At the top of a serving robot a flat beam, 6 mm thick and 56 mm wide, joins two uprights. We need a part under it that holds the front and rear plastic shells hiding the beam.

Measure from the middle of the beam's underside. Beyond 130 mm to each side the beam slopes down at 32 degrees.
- Holes in the beam that must stay open: 5.5 mm at x 0 and ±27, 14 mm ahead and 8 mm behind; 4.5 mm at x ±92, 15 mm ahead and 5 mm behind. Screws for the head's bracket and the top cover come up through them. Two more of 6.5 mm at x ±112, 15 mm behind, must stay open for cable ties.
- Front shell: two blind bosses at x ±140, 32 mm down, ending 29 mm ahead. No screw may show in front.
- Rear shell: two screw points at x ±90, 32 mm down, 29 mm behind.

A hand may pull a front boss with 50 N. 3,000 a year.

The screws that already pass through the beam can clamp this part too, so it needs none of its own there. A channel of 2 mm 5052, laser-cut and folded, lies flat under the beam. Its two flanges hang down with their outer faces 58 mm apart, exactly where both shells end.

The channel is 200 mm long, enough for the rear points. The front bosses lie further out, so the front flange alone runs on to 149 mm each side as a strip 26 mm high. The strip stays low enough to pass under the sloping beam. A 50 N pull at 40 mm from the folded part gives 2,000 N mm / 17.3 mm³ = 115 MPa, which the alloy bears.

Front screws are driven from inside through 5.2 mm holes, so none show. Clinched M4 nuts in the rear flange take screws from behind, since that shell goes on last and closes the access.

CAD program (FreeCAD, mm):

```python
"""Yoke channel. The middle of the beam's underside is at x 0, y 0, z 1120; -y is ahead. Below, v is y and w is z."""

import FreeCAD as App
import Part
from FreeCAD import Vector

SIDES = (1, -1)
FRONT, REAR = -1, 1
CLEAR = {4: 4.5, 5: 5.5}  # ISO 273 medium
CLINCH = {4: (5.4, 7.9, 2)}  # self-clinching nuts: shank, body, height
BRIDGE_T = 6
BRIDGE_W = 1126
CHANNEL_T = 2
CHANNEL_V = 29
COVER_BOSSES = [(s * 92, v) for s in SIDES for v in (-15, 5)]
YOKE_SCREW = {FRONT: (140, 1088), REAR: (90, 1088)}
BRACKET_BOLTS = [(x, v) for x in (-27, 0, 27) for v in (-14, 8)]
UP = (0, 0, 1)


def facing(point, way):
    """A place whose z looks that way."""
    return App.Placement(Vector(*point), App.Rotation(Vector(0, 0, 1), Vector(*way)))


def arched(x, v, start, end, radius):
    """A block from one w to another, its two upper edges along x rounded."""
    block = Part.makeBox(2 * x, 2 * v, end - start, Vector(-x, -v, start))
    edges = [e for e in block.Edges if e.BoundBox.XLength > 1 and e.CenterOfMass.z > end - 0.1]
    return block.makeFillet(radius, edges)


def drill(places, d, depth, above=1):
    """Through holes along each place's -z."""
    hole = Part.makeCylinder(d / 2, above + depth, Vector(0, 0, -depth))
    return [hole.transformed(p.toMatrix()) for p in places]


def yoke_screws(end):
    x, w = YOKE_SCREW[end]
    return [facing((s * x, end * CHANNEL_V, w), (0, end, 0)) for s in SIDES]


def on_level(points, z, way=UP):
    return [facing((x, y, z), way) for x, y in points]


top = BRIDGE_W - BRIDGE_T - CHANNEL_T / 2
x, w = YOKE_SCREW[FRONT]

outside = arched(100, CHANNEL_V, w - 10, top + CHANNEL_T / 2, 2 * CHANNEL_T)
inside = arched(101, CHANNEL_V - CHANNEL_T, w - 11, top - CHANNEL_T / 2, CHANNEL_T)
channel = outside.cut(inside)

plate = Part.makeBox(2 * (x + 9), CHANNEL_T, 26, Vector(-x - 9, -CHANNEL_V, w - 10))
plate = plate.makeFillet(6, [e for e in plate.Edges if e.BoundBox.YLength > 1])
channel = channel.fuse(plate).removeSplitter()

holes = drill(on_level(COVER_BOSSES, top), CLEAR[4], 2, 2)
holes += drill(on_level(BRACKET_BOLTS, top), CLEAR[5], 2, 2)
holes += drill(yoke_screws(FRONT), 5.2, 3)
holes += drill(yoke_screws(REAR), CLINCH[4][0], 3)
channel = channel.cut(holes)

result = channel
Part.show(result)
```
